The first of three bending steps in a press tool tips the two wings of a 62 mm long blank by about 9 degrees, one block to each wing. Measured from the strip's centre line, the bend lies at 36 mm, wing holes reach out to 62 mm and the wing ends at 72 mm. The block belongs to the tool's upper half, described here face up: it stands in a 5 mm deep seat in a 22 mm steel plate; a backing piece 72 mm long supports its rear flank at 105 mm. With the press shut the strip's surface is 55 mm above the seat's floor. The 1.2 mm mild steel resists with about 300 N, sliding on the edge at every stroke, oiled. Tools built in a year use 24 blocks.

Pressing the wing 5 mm out of the strip's plane at 66 mm from the centre line gives 5 / (66 - 36), or between 9 and 10 degrees. So the block is 60 mm high and its face stands at 66 mm, which touches only the wing's outer 6 mm and misses the holes by 4 mm.

The load is small but the edge rubs at every stroke. I therefore use D2, milled, hardened to 58 HRC, ground and polished, with a 2 mm radius on the working edge.

The block is 39 mm deep, from its face to the support at 105 mm, and 72 mm long, 10 mm more than the blank. Two M10 screws, 42 mm apart, hold it down. Their counterbores are 25 mm deep, so 50 mm screws grip 35 mm of block and still have 15 mm in the plate, with the heads well below the strip.

The model, in FreeCAD:

```python
"""Lip insert. The wiping face lies on y = 0."""

import FreeCAD as App
import Part
from FreeCAD import Vector

CLEAR = {6: 6.6, 8: 9, 10: 11}
COUNTERBORE = {6: 11, 8: 14, 10: 17.5}
FORM_L = 72
FORM_SCREW_X = 21
FORM_GRIP = 35
width, height, radius, screw_y = 39, 60, 2, 13

block = Part.makeBox(FORM_L, width, height, Vector(-FORM_L / 2, 0, 0))
lip = [e for e in block.Edges
       if e.CenterOfMass.isEqual(Vector(0, 0, height), 1e-4)]
block = block.makeFillet(radius, lip)

for x in (-FORM_SCREW_X, FORM_SCREW_X):
    hole = Part.makeCylinder(CLEAR[10] / 2, height, Vector(x, screw_y, 0))
    counterbore = Part.makeCylinder(COUNTERBORE[10] / 2, height - FORM_GRIP,
                                    Vector(x, screw_y, FORM_GRIP))
    block = block.cut(hole).cut(counterbore)

result = block
Part.show(result)
```
